Two flight batteries ride on a drone's hub, on a tray under a dome. Datum: hub centre, x right, y rear, mm.

- Packs: 77 x 195 x 66, edges rounded by 6, 1.95 kg each, lengthwise at x ±41.5, on 3 mm foam. Two straps, 20 x 1.5, go round each at y ±64.
- A deck above allows 21 mm of lift; the packs then slide out forwards.
- Supports: 8 mm pillars, 6 mm high, with M4 threads below, at (±93, ±38) and (0, ±93). The first four also take the M4 studs of the deck's posts.
- A 2.5 mm hexagon key must reach screws below at (±70, 64).
- All within a radius of 165.
- A 20 g landing presses down with 770 N.
- 120 a year.

The packs must be held lengthwise, yet come out without tools. A lip at each end does both. It stands 11 mm high, 6.5 mm above the packs' underside, so a small lift frees them. The packs' edges are rounded by 6 mm, so the lip meets only 0.5 mm of their flat ends, and the straps must be tight to keep them behind it. Between the lips there are 200.5 mm for packs of 195 mm.

The tray is laser-cut from 1.5 mm 5052-H32, which bends without cracking at an inside radius of one thickness. The lips also stiffen the two ends, and the pillars at (0, ±93) prop them in the middle.

The floor is 176 mm wide. Ears 16 mm wide reach out to the other four pillars, where the posts' studs clamp the tray; two screws hold it at the ends.

The straps pass through 23 mm long slots: 3 mm wide outside the packs, and 7 mm wide between them, where two straps share one. Two 8 mm holes let the key through once the packs are off and the rear straps, which cross under the holes, are drawn out. A 56 x 44 mm window under each pack saves 19 g in all.

The model, in CadQuery:

```python
"""Battery tray."""

import cadquery as cq

CLEAR = {3: 3.4, 4: 4.5, 5: 5.5}  # clearance holes, ISO 273
DRIVER_HOLE = 8
LUGS = [(105, -18), (-105, -18), (70, 64), (-70, 64)]
PACK_SIZE = (77, 195, 66)
PACK_X = 41.5
TRAY_T = 1.5
TRAY_W = 176
TRAY_LENGTH = 202
TRAY_LIP = 11
STRAP_W = 20
STRAP_Y = 64
POST_X = 93
POST_Y = 38
POST_EAR = 16
POSTS = [(x, y) for x in (POST_X, -POST_X) for y in (POST_Y, -POST_Y)]
TRAY_BOLTS = [(0, 93), (0, -93)]  # they prop the middle of each lip


def bent_block(length, radius):
    """A block as wide as the tray, standing on z = 0, with its two lower long edges rounded."""
    return (
        cq.Workplane("XY")
        .box(TRAY_W, length, TRAY_LIP, centered=(True, True, False))
        .edges("|X and <Z")
        .fillet(radius)
    )


def rounded_windows(points, width, length, radius):
    """Cutters through the floor with rounded corners."""
    return (
        cq.Workplane("XY")
        .pushPoints(points)
        .rect(width, length)
        .extrude(TRAY_T)
        .edges("|Z")
        .fillet(radius)
    )


# the sheet, bent at one thickness inside
tray = bent_block(TRAY_LENGTH + TRAY_T, 2 * TRAY_T).cut(
    bent_block(TRAY_LENGTH - TRAY_T, TRAY_T).translate((0, 0, TRAY_T))
)
tray = tray.edges("|Y and >Z").fillet(3)

# an ear for each of the four posts
ears = (
    cq.Workplane("XY")
    .pushPoints([(0, POST_Y), (0, -POST_Y)])
    .slot2D(2 * POST_X + POST_EAR, POST_EAR)
    .extrude(TRAY_T)
)
tray = tray.union(ears)

# strap slots between and beside the packs
side_x = PACK_X + PACK_SIZE[0] / 2 + 1
tray = tray.cut(
    rounded_windows(
        [(0, STRAP_Y), (0, -STRAP_Y)], 2 * PACK_X - PACK_SIZE[0] + 1, STRAP_W + 3, 1
    )
)
tray = tray.cut(
    rounded_windows(
        [(x, y) for x in (side_x, -side_x) for y in (STRAP_Y, -STRAP_Y)], 3, STRAP_W + 3, 1
    )
)
tray = tray.cut(rounded_windows([(PACK_X, 0), (-PACK_X, 0)], 56, 44, 8))

tray = tray.cut(
    cq.Workplane("XY").pushPoints(POSTS + TRAY_BOLTS).circle(CLEAR[4] / 2).extrude(TRAY_T)
)
tray = tray.cut(
    cq.Workplane("XY").pushPoints(LUGS[2:]).circle(DRIVER_HOLE / 2).extrude(TRAY_T)
)  # a key reaches the screws below

result = tray
```
